Needed: 40,000 wheel bodies a year for the driven front wheels of a 14 kg lawn mower. Each carries a soft tyre 45 mm wide and 214 mm over its lugs. All places are measured along the axle from the tyre's middle. The body sits on a 12 mm shaft and is turned by a cross pin, 4 mm thick and 28 long, 3.5 mm inboard; an M5 screw with a 15 mm washer holds it at 10 mm outboard. The arm's bearing nose, 34 mm across, reaches to 8 mm inboard, so the body must clear it. A trim cover closes the outer side and hooks in at five places, 72 degrees apart, close to the rim. The motor gives 4.5 N m, 9 at its peak, and the wheel may land with 137 N. Mud, wet grass and sun are normal.

The tyre decides the material. A thermoplastic tyre can be injected straight onto polypropylene and bonds to it, so the body is moulded in PP and needs no glue or bead.

PP is soft, so the drive needs area. The cross pin lies in an open slot of 4.1 × 29 mm inside a block of 10 × 35 mm. At 9 N m it presses with about 450 N at each side. Spread over 8 × 4 mm that would be 14 MPa, but the pin is round and the slot's sides are flat, so they first touch on a line 8 mm long. PP yields at about 30 MPa, so the pin can bed in until it bears on a strip 1.9 mm wide, some 0.2 mm deep. The drive gains that much play at each side, and creep and reversing can add to it: run a hub milled from PP under this load, and measure the play, before the mould is made.

The hub is sunk 16 mm into the inner face, in a recess 40 mm across. The bearing nose runs inside it, and the load stays near the bearings.

A 3 mm wall closes the inner side. Five ribs of 1.8 mm join hub and rim, and five pockets are sunk into the wall in line with them. Five curved slots beside the rim take the cover's hooks. The rim tapers by 0.5 mm in radius, so the body leaves the mould.

The model, in CadQuery:

```python
"""Wheel."""

import math
import cadquery as cq


def tan(degrees):
    return math.tan(math.radians(degrees))


def corners(w, h, x=0, y=0):
    return [(x + w / 2, y - h / 2), (x + w / 2, y + h / 2), (x - w / 2, y + h / 2), (x - w / 2, y - h / 2)]


WHEEL_W = 45
TRACK = 432
RIM_R = 94
SPOKES = 5
WHEEL_X = TRACK / 2
HUB_PIN_X = 212.5


def outline(points, r, inset=0, z=0):
    """A closed outline with round corners of radius r, drawn in by inset."""
    return (
        cq.Workplane("XY", origin=(0, 0, z))
        .polyline(points).close()
        .offset2D(-r, "intersection")
        .offset2D(r - inset)
        .val()
    )


def prism(points, r, root, tip, inset=0, draft=1):
    """An outline raised from root to tip; it narrows toward the tip by the draft."""
    wires = [outline(points, r, inset, root), outline(points, r, inset + abs(tip - root) * tan(draft), tip)]
    return cq.Workplane(obj=cq.Solid.makeLoft(wires, True))


def rib(x0, x1, thick, root, tip, draft=0.6):
    """A straight rib along x from x0 to x1, that thick at its tip."""
    grow = 2 * (tip - root) * tan(draft)
    return (
        cq.Workplane("XY", origin=((x0 + x1) / 2, 0, root))
        .rect(x1 - x0 + grow, thick + grow)
        .extrude(tip - root, taper=draft)
    )


def turned(part, angle):
    return part.rotate((0, 0, 0), (0, 0, 1), angle)


HALF_W = WHEEL_W / 2
SNAP_ANGLES = [36 - 90 + k * 360 / SPOKES for k in range(SPOKES)]


def sector(r0, r1, half_angle, z0, z1):
    """A short length of ring about the x axis' direction."""
    ring = (
        cq.Workplane("XZ")
        .polyline([(r0, z0), (r1, z0), (r1, z1), (r0, z1)]).close()
        .revolve(2 * half_angle, (0, 0, 0), (0, 1, 0))
    )
    return turned(ring, -half_angle)


def make_wheel():
    pocket, slot_end = [(32, -9), (80, -13), (80, 13), (32, 9)], HUB_PIN_X + 2 - WHEEL_X
    turns = [a - 36 for a in SNAP_ANGLES]

    wheel = (
        cq.Workplane("XZ")
        .polyline([
            (6.05, -6.5), (19.7, -6.5), (20, -HALF_W), (RIM_R + 0.3, -HALF_W),
            (RIM_R - 0.2, HALF_W - 1), (RIM_R - 2.7, HALF_W - 1), (RIM_R - 3.2, 3 - HALF_W),
            (23, 3 - HALF_W), (22.7, -3.5), (9.6, -3.5), (9.4, 10), (6.05, 10),
        ])
        .close()
        .revolve(360, (0, 0, 0), (0, 1, 0))
    )

    pocket_floor = prism(pocket, 6, -20, -12.5, -1.6, 25)
    for turn in turns:
        wheel = wheel.union(turned(pocket_floor, turn))

    hub_space = (
        cq.Workplane("XY", origin=(0, 0, -25))
        .circle(42 / 2 + 20 * tan(0.7))
        .extrude(20, taper=0.7)
    )
    spoke = rib(8.5, RIM_R - 2, 1.8, -20, 6).cut(hub_space)
    for turn in turns:
        wheel = wheel.union(turned(spoke, turn))

    wheel = wheel.union(prism(corners(10, 35), 3, -4, slot_end + 3))

    pocket_space = prism(pocket, 6, -HALF_W, -15.2, 0, 25)
    for turn in turns:
        wheel = wheel.cut(turned(pocket_space, turn))

    bore = cq.Workplane("XY", origin=(0, 0, -10)).circle(12.1 / 2).extrude(22)
    pin_slot = (
        cq.Workplane("XY", origin=(0, 0, -7))
        .rect(4.1, 29)
        .extrude(slot_end + 7)
        .edges("|Z").fillet(0.5)
    )
    wheel = wheel.cut(bore).cut(pin_slot)

    snap = sector(RIM_R - 7.2, RIM_R - 3.3, 5.5, -24, -19)
    for a in SNAP_ANGLES:
        wheel = wheel.cut(turned(snap, a))
    return wheel


result = make_wheel()
```
